A small camera hangs between two of these upright pieces in the nose of a quadcopter; 600 are needed a year. Measure in mm, y forward from the craft's centre and heights from the lower deck.

The decks are 25 apart. The lower one has a slot 2.1 wide and 7.1 long through its 2 thickness, centred at y = 82. The upper one has blind pockets 2.1 wide and 1.5 deep, centred at y = 69.5 (6.1 long) and y = 44 (5.1 long). The slot and pocket ends have 0.8 corner radii. The upper deck ends at y = 81.5 and is screwed down last.

The camera weighs under 30 g and has an M2 screw each side, near y = 84.5 and height 14.5. It must tilt from 0 to 45° and be adjustable by hand. The piece should guard the camera's sides, stand up unaided during assembly, add little weight and need no fasteners to the decks.

The load is tiny, so weight and easy cutting decide: 2 mm phenolic laminate, routed flat. It weighs about half as much as aluminium.

Three tabs locate the plate, one down and two up. The body is 25.05 mm high, 0.05 mm more than the space between the decks, so the upper deck pinches it when its screws are tightened. Small notches beside each tab let the cutter clear the corners, and the tab can seat fully. The round corners of the slot and pockets leave only 2.02 mm at the tab's ends, and laminate sold as 2 mm can be 0.15 mm or more over, so a tab as thick as the sheet could be 0.13 mm or more too thick to go in. The tabs are therefore milled down on their upper face to 1.9 mm, in the same setting as the outline. The cutter's depth is set from the router's bed, not from the top of the sheet, which leaves 0.12 mm of room however thick the sheet is. The plate stands on a heel from y = 71 to 87.5, wide enough to stay up until the deck goes on.

The nose runs forward to about y = 97 beside the camera. Behind the heel only a strip under the upper deck remains, which saves weight. A slanted slot, 5 × 2.2 mm, takes the M2 screw and allows a little travel. The tilt is held by friction alone, so a hard knock can turn the camera.

The part in build123d (millimetres):

```python
"""Camera plate, drawn lying flat: x is the craft's y, y is the height over the lower deck, z is the thickness."""

import math
from build123d import *

ARM_T = 5
SMALL_T = 2  # thickness of this plate, and of the clamp plate under a short standoff
SHORT_STANDOFF = 18
LONG_STANDOFF = SHORT_STANDOFF + SMALL_T + ARM_T
CORNER_R = 0.8  # inside radius of the notches beside the tabs
FOOT_TAB = (82, 6)  # middle and length
ROOF_TABS = [(69.5, 5), (44, 4)]
FOOT_TAB_H = 1.8
ROOF_TAB_H = 1.4
TAB_T = 1.9  # set from the router's bed: the slots' round corners leave 2.02, and the sheet may be over 2
CAMERA_PINCH = 0.05  # the top screws draw the top plate down on the camera plates before it meets the standoffs
CAMERA_PLATE_H = LONG_STANDOFF + CAMERA_PINCH
RELIEF_W, RELIEF_DEPTH = 1.7, 0.9
CAMERA_NOSE = [(87.5, 0), (82, 10, 2), (97.5, 12, 2), (95, 21.5, 10), (87, 27, 8), (82, 27.3, 0.5), (82, CAMERA_PLATE_H - RELIEF_DEPTH, CORNER_R),
               (82 - RELIEF_W, CAMERA_PLATE_H - RELIEF_DEPTH, CORNER_R), (82 - RELIEF_W, CAMERA_PLATE_H)]
CAMERA_BACK = [(39, CAMERA_PLATE_H), (39, 22, 1), (46, 17.5, 3), (69, 17, 3), (74.5, 6, 4), (71, 0)]  # the plate stands on this heel by itself
CAMERA_SLOT_AT, CAMERA_SLOT_L, CAMERA_SLOT_W, CAMERA_SLOT_SLANT = (84.5, 14.5), 5, 2.2, -35  # the camera tilts 45 degrees clear of the top plate


def outline(corners, radius=0):
    """A face through corners (x, y) or (x, y, radius); radius rounds those that name none."""
    with BuildSketch() as face:
        with BuildLine():
            Polyline(*[c[:2] for c in corners], close=True)
        make_face()
        for x, y, *own in corners:
            if r := own[0] if own else radius:
                fillet(face.vertices().sort_by_distance((x, y, 0))[0], r)
    return face.sketch


def tab(middle, length, level, height):
    """Corners of a tab with a cutter relief at each root; a tab that points up runs aft, one that points down runs forward."""
    up = math.copysign(1, height)
    first, last, floor = middle + up * length / 2, middle - up * length / 2, level - up * RELIEF_DEPTH
    return [(first + up * RELIEF_W, level), (first + up * RELIEF_W, floor, CORNER_R), (first, floor, CORNER_R), (first, level + height, 0.6),
            (last, level + height, 0.6), (last, floor, CORNER_R), (last - up * RELIEF_W, floor, CORNER_R), (last - up * RELIEF_W, level)]


roof_tabs = [c for place in ROOF_TABS for c in tab(*place, CAMERA_PLATE_H, ROOF_TAB_H)]
with BuildPart() as plate:
    with BuildSketch():
        add(outline(CAMERA_NOSE + roof_tabs + CAMERA_BACK + tab(*FOOT_TAB, 0, -FOOT_TAB_H)))
        with Locations(CAMERA_SLOT_AT):
            SlotOverall(CAMERA_SLOT_L, CAMERA_SLOT_W, rotation=CAMERA_SLOT_SLANT, mode=Mode.SUBTRACT)
    extrude(amount=SMALL_T, dir=(0, 0, 1))
    # the tabs are milled thinner, from halfway down their notches to beyond the tip
    with BuildSketch(Plane.XY.offset(TAB_T)):
        for (middle, length), level, height in [(FOOT_TAB, 0, -FOOT_TAB_H)] + [(place, CAMERA_PLATE_H, ROOF_TAB_H) for place in ROOF_TABS]:
            with Locations((middle, level + height)):
                Rectangle(length + RELIEF_W, 2 * abs(height) + RELIEF_DEPTH)
    extrude(amount=SMALL_T, dir=(0, 0, 1), mode=Mode.SUBTRACT)

result = plate.part
```
